We need the joint between the front crossbar and the right front leg of a drone's landing gear, 1,000 a year. It also carries a small plastic cradle for the folded spray boom.

Datum: where the two tube axes cross; x outboard, y forward, z up. The leg is a 30 mm tube that runs straight through, upward along (-0.317, -0.225, 0.921), with a 5.5 mm hole 40 mm down its axis from the datum. The crossbar is a 24 mm tube from inboard. It ends at x = -23.5 and has a 5.5 mm hole at x = -38.5. Both holes point along (0, 0.971, 0.237).

The cradle's flat back is at x = 29. It is 20 mm long fore and aft, has lips 19 mm apart above and below that reach 2.5 mm inboard, and takes one M4 screw along x at mid-height. The boom pushes with only about 10 N.

A 2 g landing on one side puts 1,490 N up the leg and 132 N m into the joint. Mud and pesticide are normal.

The leg passes through at a slant while the bar comes in level, so I cast the joint in A356 rather than weld sleeves and lose their temper. The leg's bore is open at both ends and leans in two directions; a sand core forms it. The crossbar's socket is blind and takes a plain metal core.

The leg's sleeve is 80 mm long, 50 of it below the crossing to reach past the bolt. The crossbar enters 30 mm. Both sockets are bored 0.2 mm over the tube and keep 3.9 mm of wall. If the bar's socket took all 132 N m, its 32 mm ring would see about 61 MPa.

Both cross bolts are parallel, so one jig direction drills them. For the cradle, a drafted block reaches out to x = 29 and ends 20 × 18 mm. The cradle's lips straddle its height and stop it from turning, so a single M4 thread, 9 mm deep, is enough.

CAD program (FreeCAD, mm):

```python
"""Clip tee right."""

import math
import FreeCAD as App
import Part
from FreeCAD import Vector

X = Vector(1, 0, 0)
BOTH = (1, -1)
PITCH = {3: 0.5, 4: 0.7, 5: 0.8, 6: 1, 8: 1.25, 10: 1.5, 12: 1.75}
CLEAR = {3: 3.4, 4: 4.5, 5: 5.5, 6: 6.6, 8: 9}
LEAD_IN = 0.8


def sin(degrees):
    return math.sin(math.radians(degrees))


def cos(degrees):
    return math.cos(math.radians(degrees))


def tan(degrees):
    return math.tan(math.radians(degrees))


CAST_DRAFT = 1.5
STOCK = 1
TRACK = 357
HOOP_D = 30
HOOP_LEAN = 19
LEG_RAKE = 13
BAR_Z = 272
BAR_D = 24
BAR_END = 245
BAR_BOLT = 230
TEE_R = 19
TEE_BELOW = 50
TEE_ABOVE = 30
TEE_BOLT = 40
TEE_MOUTH = 215
TEE_BAR_R = 16
TEE_PLAY = 0.2
BOOM_PIVOT = (56, -36)
CRADLE_W = 20
CRADLE_ROOT = -23
CRADLE_BASE = 4
CRADLE_KEY = 9
LEG_NODE_V = (BAR_Z - HOOP_D / 2) / cos(HOOP_LEAN)
NODE_X = TRACK - LEG_NODE_V * sin(HOOP_LEAN)


def leg_way(end):
    """Up a right-hand leg; end is 1 at the front and -1 at the rear."""
    return Vector(-sin(HOOP_LEAN) * cos(LEG_RAKE), -end * sin(LEG_RAKE), cos(HOOP_LEAN) * cos(LEG_RAKE))


def leg_normal(end):
    """Square to a right-hand leg and its crossbar, toward its end of the aircraft."""
    normal = X.cross(leg_way(end))
    normal.normalize()
    return normal * -end


def rod(at, along, d, length):
    return Part.makeCylinder(d / 2, length, at, along)


def tapered(at, along, d, length, draft=CAST_DRAFT):
    """A boss, which narrows from the diameter d."""
    return Part.makeCone(d / 2, d / 2 - length * tan(draft), length, at, along)


def rounded(x, half_y, half_z, radius):
    """A rectangle with round corners, square to X."""
    edges = []
    corners = [(1, 1), (-1, 1), (-1, -1), (1, -1)]
    arcs = []
    for k, (sy, sz) in enumerate(corners):
        centre = Vector(x, sy * (half_y - radius), sz * (half_z - radius))
        arcs.append([centre + Vector(0, cos(a), sin(a)) * radius for a in (90 * k, 90 * k + 45, 90 * k + 90)])
    for arc, following in zip(arcs, arcs[1:] + arcs[:1]):
        edges.append(Part.Arc(*arc).toShape())
        edges.append(Part.LineSegment(arc[2], following[0]).toShape())
    return Part.Wire(edges)


def socket(at, along, d, depth):
    """A bore with a lead-in at its mouth."""
    return [rod(at, along, d, depth),
            Part.makeCone(d / 2 + LEAD_IN, d / 2, LEAD_IN, at, along)]


def sleeve(at, along, r, start, end):
    """A cast barrel, whose ends are slightly coned for draft."""
    profile = [(0, start), (r - 5, start), (r, start + 0.3), (r, end - 0.3), (r - 5, end), (0, end), (0, start)]
    face = Part.Face(Part.makePolygon([Vector(x, 0, z) for x, z in profile]))
    barrel = face.revolve(Vector(0, 0, 0), Vector(0, 0, 1), 360)
    rims = [e for e in barrel.Edges if isinstance(e.Curve, Part.Circle) and abs(e.Curve.Radius - r) < 1e-6]
    barrel = barrel.makeFillet(0.8, rims)
    place = App.Placement(at, App.Rotation(Vector(0, 0, 1), along))
    return barrel.transformed(place.toMatrix())


def bolt_bosses(at, along, half):
    return [tapered(at, along * s, 13, half) for s in BOTH]


TEE_GRIPS = (TEE_R + 1, TEE_BAR_R + 2)  # half the grip of the leg's bolt and of the crossbar's
CRADLE_SEAT = BOOM_PIVOT[0] + CRADLE_ROOT - CRADLE_BASE

# The tee lies about the point where the axes of leg and crossbar meet
leg, across = leg_way(1), leg_normal(1)
mouth = X * (TEE_MOUTH - NODE_X)
bolts = list(zip((leg * -TEE_BOLT, X * (BAR_BOLT - NODE_X)), TEE_GRIPS))


def clip_tee_casting():
    grow = CRADLE_SEAT * tan(CAST_DRAFT)
    pad = Part.makeLoft([rounded(0, CRADLE_W / 2 + grow, CRADLE_KEY + grow, 3),
                         rounded(CRADLE_SEAT, CRADLE_W / 2, CRADLE_KEY, 3 - grow)], True, True)
    # The sleeve on the leg and the socket for the crossbar, with their bosses
    parts = [sleeve(Vector(0, 0, 0), leg, TEE_R, -TEE_BELOW, TEE_ABOVE),
             sleeve(Vector(0, 0, 0), X, TEE_BAR_R, TEE_MOUTH - NODE_X - STOCK, -3)]
    for at, half in bolts:
        parts += bolt_bosses(at, across, half)
    return pad.multiFuse(parts).removeSplitter()


def clip_tee():
    """A front tee, with the pad of its boom's cradle."""
    tee = clip_tee_casting()
    # Faces the mouth of the crossbar's socket, and cuts the holes
    cuts = [rod(mouth, -X, 3 * TEE_BAR_R, STOCK)]
    cuts += socket(leg * TEE_ABOVE, -leg, HOOP_D + TEE_PLAY, TEE_ABOVE + TEE_BELOW)
    cuts += socket(mouth, X, BAR_D + TEE_PLAY, BAR_END - TEE_MOUTH)
    for at, half in bolts:
        cuts.append(rod(at + across * half, -across, CLEAR[5], 2 * half))
    # The cradle's thread, with the tapping drill deeper under it
    seat = X * CRADLE_SEAT
    cuts.append(rod(seat, -X, 4, 9))
    cuts.append(rod(seat, -X, 4 - PITCH[4], 9 + 2.5 * PITCH[4]))
    for tool in cuts:
        tee = tee.cut(tool)
    return tee.removeSplitter()


result = clip_tee()
Part.show(result)
```
